Belly tray for three AAA cells (10.5 × 44.5 mm at most) in a toy cat, 200,000 a year. Datum: centre of the mouth, which faces down; y rearward, z up into the body.

- Cells: pitch 11.4, axes at z 4, alternating.
- Contact plates: 0.4 thick, 7.4 high, faces at y ±24.6; at each end one 17.8 and one 6.4 wide. 3.2 mm tabs fold over the roof; lips bend back 35° at the mouth. A reversed cell must not touch a positive plate.
- Body: slots at x ±19.1 to 21.5, 16.4 long about y -2, 1.6 high from z -0.15.
- Door screw: at y 30.1; 2.3 tapping thread from z 5.8 to 11.4. A driver's torque comes in here.
- Slide switch: 3.9 × 8.6 × 3.6, at y -35, pins upward.
- Gearbox: underside at z 13.3 as far back as y 25.9, and at least z 6 over the switch.

All the contents enter from the mouth, so the tray is an ABS moulding whose core forms the bay, the contact recesses and the switch pocket in one draw. Walls are 1.3 mm. The roof ends at z 10.7, under the gearbox.

The bay is 48.4 mm long, so its ends stand at ±24.2 and the plates lie 0.4 mm behind them. A positive pip reaches a plate; the flat end of a reversed cell rests on the plastic beside the recess, though at the wide plates on one side only. Ribs under the roof, 5.4 mm deep with 2.5° of draft a side, keep the cells apart. Ribs 2.8 mm deep would let a 9.5 mm cell, the thinnest AAA, shift 1.7 mm each way, as it lies on the door with its axis at z 3.4. At a wide plate only 1.4 mm of its end is on the plastic, so a reversed cell could slip off and touch the plate. Between the 5.4 mm ribs the cell shifts 0.6 mm and stays on the plastic, and its end dips 0.3 mm at most, short of the plate at 0.4 mm. The ribs' tips are 0.73 mm thick, and two 10.5 mm cells leave them 0.9 mm. Slots let the contacts' tabs through, and ramps back their bent lips.

Two thin wings slide into the body's slots and hold the tray as the body closes.

The screw's boss stands outside the rear wall, behind the gearbox, where it can be 13.4 mm tall. A flange, a rib and two gussets carry the driver's torque from it into the tray. Its bore is wide up to z 5.3, and the thread bites only above that.

CAD program (CadQuery, mm):

```python
"""Battery tray."""

import math
import cadquery as cq

RIB = 1.2
DRAFT = 0.7
PLAY = 0.15  # a side, beside the contact plates
LEAD = 0.5  # lead-in on bores, sockets and pegs
PILOT = 1.9
SCREW_HOLE = 2.5
BOSS_D = 4.8
TRAY_AT, TRAY_WALL, BAY = (47.5, 42.2), 1.3, (34.4, 48.4, 9.4)
CELL_PITCH = 11.4
CONTACT_Y, CONTACT_T, CONTACT_W, CONTACT_H = 24.6, 0.4, 6.4, 7.4
LIP_ANGLE = 35
TAB_W = 3.2
WING_Y = -2
WING_L = 16
WING_X = 21.3
GUSSET_X = 7.5  # where the ribs of the door screw's boss meet the tray's end
DOOR_SCREW_Y = 77.6
DOOR_SCREW_L, DOOR_SCREW_NECK, DOOR_FLOOR = 13, (1.6, 7.4), 1.6  # neck: diameter, length
SWITCH_Y = 12.5
SWITCH_BODY = (3.9, 8.6, 3.6)
DOOR_BOSS_H = DOOR_SCREW_L - DOOR_FLOOR + 2


def tan(degrees):
    return math.tan(math.radians(degrees))


def polar(radius, degrees, about=(0, 0)):
    return about[0] + radius * math.cos(math.radians(degrees)), about[1] + radius * math.sin(math.radians(degrees))


def grown(points, by):
    """An anticlockwise outline, moved outward."""
    ps, out = [cq.Vector(*p) for p in points], []
    for a, p, b in zip(ps[-1:] + ps, ps, ps[1:] + ps[:1]):
        s, t = (p - a).normalized(), (b - p).normalized()
        q = p + cq.Vector(s.y + t.y, -s.x - t.x) * (by / (1 + s.dot(t)))
        out.append((q.x, q.y))
    return out


def oblong(at, length, width, degrees=0):
    """The corners of a rectangle about a place."""
    return [polar(b * width / 2, degrees + 90, polar(a * length / 2, degrees, at)) for a, b in ((-1, -1), (1, -1), (1, 1), (-1, 1))]


def slab(points, start, end, draft=DRAFT, plane="YZ"):
    """A prism along the plane's normal that widens by its draft from start to end."""
    far = grown(points, abs(end - start) * tan(draft))
    return (
        cq.Workplane(plane)
        .workplane(offset=start)
        .polyline(points)
        .close()
        .workplane(offset=end - start)
        .polyline(far)
        .close()
        .loft(ruled=True)
    )


def contact_places():
    """(x, width, end of the bay) of the two bridges and the two terminals."""
    return [(way * x, width, way) for way in (1, -1) for x, width in ((CELL_PITCH / 2, CELL_PITCH + CONTACT_W), (-CELL_PITCH, CONTACT_W))]


width, length, depth = BAY
top, long, switch = depth + TRAY_WALL, 2 * (CONTACT_Y + CONTACT_T + TRAY_WALL), (0, SWITCH_Y - TRAY_AT[0])
screw = (0, DOOR_SCREW_Y - TRAY_AT[0])

tray = (
    cq.Workplane("XY")
    .placeSketch(cq.Sketch().rect(width + 2 * TRAY_WALL, long + 0.3).vertices().fillet(1))
    .extrude(top, taper=DRAFT)
    .faces(">Z")
    .edges()
    .chamfer(0.4)
)
wings = (
    cq.Workplane("XY", origin=(0, WING_Y, 0))
    .placeSketch(cq.Sketch().rect(2 * WING_X, WING_L).vertices().fillet(1))
    .extrude(TRAY_WALL)
)
tray = tray.union(wings).edges("<X or >X").chamfer(0.3)

# Both ends are thicker at the mouth, behind the contacts' lips
for way in (1, -1):
    profile = [(way * (long / 2 + y), z) for y, z in ((-0.5, 0), (1.3, 0), (1.3, TRAY_WALL), (-0.5, 3.8))][::way]
    tray = tray.union(slab(profile, 2 - width / 2, width / 2 - 2, 0))

# Boss for the door's screw behind: a flange, a rib and two gussets take the driver's torque
boss_r = (BOSS_D + 0.8) / 2
boss = cq.Solid.makeCone(boss_r + DOOR_BOSS_H * tan(DRAFT), boss_r, DOOR_BOSS_H, cq.Vector(*screw, 0), cq.Vector(0, 0, 1))
tray = tray.union(boss).union(slab(oblong((0, long / 2 + 1), RIB + 0.3, 3.6), 0, top - 0.5, -DRAFT, "XY"))
for way in (1, -1):
    a, b = cq.Vector(way * GUSSET_X, long / 2 - 0.3), cq.Vector(way * 1.5, screw[1] + 0.8)
    middle, angle = ((a.x + b.x) / 2, (a.y + b.y) / 2), math.degrees(math.atan2(b.y - a.y, b.x - a.x))
    tray = tray.union(slab(oblong(middle, (b - a).Length, RIB + 0.2, angle), 0, top - 0.5, -DRAFT, "XY"))
tray = tray.union(slab([(-GUSSET_X, long / 2), (GUSSET_X, long / 2), (1, screw[1] + 0.8), (-1, screw[1] + 0.8)], 0, TRAY_WALL, 0, "XY"))

thread = DOOR_SCREW_NECK[1] - DOOR_FLOOR
neck_end, pilot_end, hole_r = thread - 0.5, DOOR_BOSS_H - RIB, (SCREW_HOLE + 0.3) / 2
screw_hole = (
    cq.Workplane("XZ", origin=(*screw, 0))
    .polyline([
        (0, 0),
        (hole_r + LEAD, 0),
        (hole_r - LEAD * tan(DRAFT), LEAD),
        (hole_r - neck_end * tan(DRAFT), neck_end),
        (PILOT / 2, neck_end),
        (PILOT / 2 - (pilot_end - neck_end) * tan(0.6), pilot_end),
        (0, pilot_end),
    ])
    .close()
    .revolve(360, (0, 0, 0), (0, 1, 0))
)
tray = tray.cut(screw_hole)

# Box for the switch in front
switch_outline = (
    cq.Sketch()
    .push([switch])
    .rect(SWITCH_BODY[0] + 2 * RIB + 0.2, SWITCH_BODY[1] + 2 * RIB + 0.2)
    .push([(0, -long / 2 - 1.2)])
    .rect(2.4, 4)
    .clean()
)
tray = (
    tray.union(cq.Workplane("XY").placeSketch(switch_outline).extrude(SWITCH_BODY[2] + RIB, taper=DRAFT))
    .cut(slab(oblong(switch, SWITCH_BODY[0] + 0.1, SWITCH_BODY[1] + 0.1), SWITCH_BODY[2], 0, plane="XY"))
    .cut(slab(oblong(switch, 1.8, 7), 0, top, 0, "XY"))
)

# Bay with ribs between the cells, deep enough to keep a thin reversed cell's end on the plastic beside a wide plate
narrower = 2 * depth * tan(DRAFT)
bay = (
    cq.Workplane("XY")
    .rect(width + 0.8, length + 0.8)
    .workplane(offset=0.4)
    .rect(width, length)
    .workplane(offset=depth - 0.4)
    .rect(width - narrower, length - narrower)
    .loft(ruled=True)
)
ribs = (
    cq.Workplane("XY", origin=(0, 0, depth))
    .rarray(CELL_PITCH, 1, 2, 1)
    .rect(RIB, length - 8)
    .extrude(-5.4, taper=2.5)
)
tray = tray.cut(bay).union(ribs)

# Recesses for the contacts, ramps behind their lips, and slots for their tabs
back, lip = CONTACT_Y + CONTACT_T, depth - CONTACT_H + 0.2
for x, wide, way in contact_places():
    ramp = [(way * y, z) for y, z in ((back - 0.5, 0), (back + lip * tan(LIP_ANGLE), 0), (back, lip), (back - 0.5, lip))][::way]
    tray = (
        tray.cut(slab(ramp, x - wide / 2 - PLAY, x + wide / 2 + PLAY, 0))
        .cut(slab(oblong((x, way * (CONTACT_Y + CONTACT_T - 1)), wide + 2 * PLAY, 2.04), depth, 0, plane="XY"))
        .cut(slab(oblong((x, way * (CONTACT_Y + 0.1)), TAB_W + 0.4, 1), depth, top, 0, "XY"))
    )

result = tray
```
